Five of these are needed a year, for a truss arm whose struts are tubes threaded on an air muscle. This is the first tube of one strut, and it also guides a spare air line.
- Datum: the outer face of the ring that the tube stands on. That ring is 12.4 mm across, with an 8.6 mm spigot that reaches 1.6 mm into the tube.
- The ring is 1 mm thick, and behind it lies a corner node of the arm's triangular frame. Two edges of the frame leave the node at 60° to each other, one level and one downward. Along each, the node is 14 mm wide and reaches 12 mm from the strut's axis.
- The next tube, 13 mm outside with a 9 mm bore, butts 21 mm from the datum. When the air is off it rocks on this one's rim and folds away by up to 90°.
- The muscle swells to 9 mm inside and clamps the tubes with up to 42 N.
- A 4 mm plastic air tube must slide freely, parallel to the strut and 11 mm from its axis. The next guide along the strut has the same offset.

The tube itself follows from its neighbours: 21 mm long, 13 mm outside and 9 mm inside, with 0.4 mm chamfers on the bore and the far rim. The choice is where to put the guide. I set it at the end that stands on the ring, because the other end has to stay clear for the next tube to rock on.

The node behind the ring decides which way the guide may point. If it hangs straight down, the air tube can't pass: the hole faces the node, 1 mm behind it. So this tube is fitted with its guide straight up, and I ask for the next guide to be fitted the same way. Both can turn on the muscle while the air is off, so they are set upright each time before it comes on; the muscle then clamps them there. The air tube's near side is then 11 - 2 = 9 mm from the strut's axis, and passes the node's flank, at 7 mm, with 2 mm to spare.

The guide is an eyelet 8.5 mm across and 2.4 mm thick. Its 4.5 mm hole gives the air tube half a millimetre of play and leaves 2 mm of wall. It grows out of a 14 mm collar with 0.8 mm fillets in the necks, and the hole's edges are rounded by 0.7 mm so that they don't score the tube.

That position suits printing as well. With the bore upright and the eyelet flat on the bed, PLA needs no support, and both rims come out square to the bore.

The part in FreeCAD (millimetres):

```python
"""Ring eyelet bead: the tube that stands on the ring, with an eyelet to guide the air tube. It is fitted with the eyelet straight up, clear of the node."""

import math
import FreeCAD as App
import Part
from FreeCAD import Vector

BEAD_D = 13
BORE = 9
RIM = 0.4  # chamfer at the ends of the tube
SHORT = 22
COLLAR_D = 14
EYELET_D = 8.5
EYELET_HOLE = 4.5  # the 4 mm air tube slides in it
EYELET_T = 2.4
EYELET_NECK_R = 0.8
EYELET_BLEND = 0.7
EYELET_OUT = 11  # from the strut's axis
THIN_RING_T = 1
length = SHORT - THIN_RING_T
eyelet_at = 0


def circle_edges(shape):
    return [e for e in shape.Edges if isinstance(e.Curve, Part.Circle)]


tube = Part.makeCylinder(BEAD_D / 2, length).cut(Part.makeCylinder(BORE / 2, length))
tube = tube.makeChamfer(RIM, circle_edges(tube))

# centre of the neck's rounding, tangent to the collar and to the eyelet
collar_r = COLLAR_D / 2
eyelet_r = EYELET_D / 2
to_collar = collar_r + EYELET_NECK_R
to_eyelet = eyelet_r + EYELET_NECK_R
neck_x = (EYELET_OUT**2 + to_collar**2 - to_eyelet**2) / (2 * EYELET_OUT)
neck_y = math.sqrt(to_collar**2 - neck_x**2)

# where the neck's rounding meets the collar and the eyelet
cx = neck_x * collar_r / to_collar
cy = neck_y * collar_r / to_collar
ex = EYELET_OUT + (neck_x - EYELET_OUT) * eyelet_r / to_eyelet
ey = neck_y * eyelet_r / to_eyelet

z = eyelet_at
collar_top = Vector(cx, cy, z)
collar_bottom = Vector(cx, -cy, z)
eyelet_top = Vector(ex, ey, z)
eyelet_bottom = Vector(ex, -ey, z)
outline = Part.Wire([
    Part.Arc(collar_top, Vector(-collar_r, 0, z), collar_bottom).toShape(),
    Part.Arc(collar_bottom, Vector(neck_x, EYELET_NECK_R - neck_y, z), eyelet_bottom).toShape(),
    Part.Arc(eyelet_bottom, Vector(EYELET_OUT + eyelet_r, 0, z), eyelet_top).toShape(),
    Part.Arc(eyelet_top, Vector(neck_x, neck_y - EYELET_NECK_R, z), collar_top).toShape(),
])
collar = Part.Face(outline).extrude(Vector(0, 0, EYELET_T))
collar = collar.cut(Part.makeCylinder(EYELET_HOLE / 2, EYELET_T, Vector(EYELET_OUT, 0, z)))
collar = collar.cut(Part.makeCylinder((BORE + BEAD_D) / 4, EYELET_T, Vector(0, 0, z)))
collar = collar.makeFillet(EYELET_BLEND, circle_edges(collar))

result = tube.fuse(collar).removeSplitter()
Part.show(result)
```
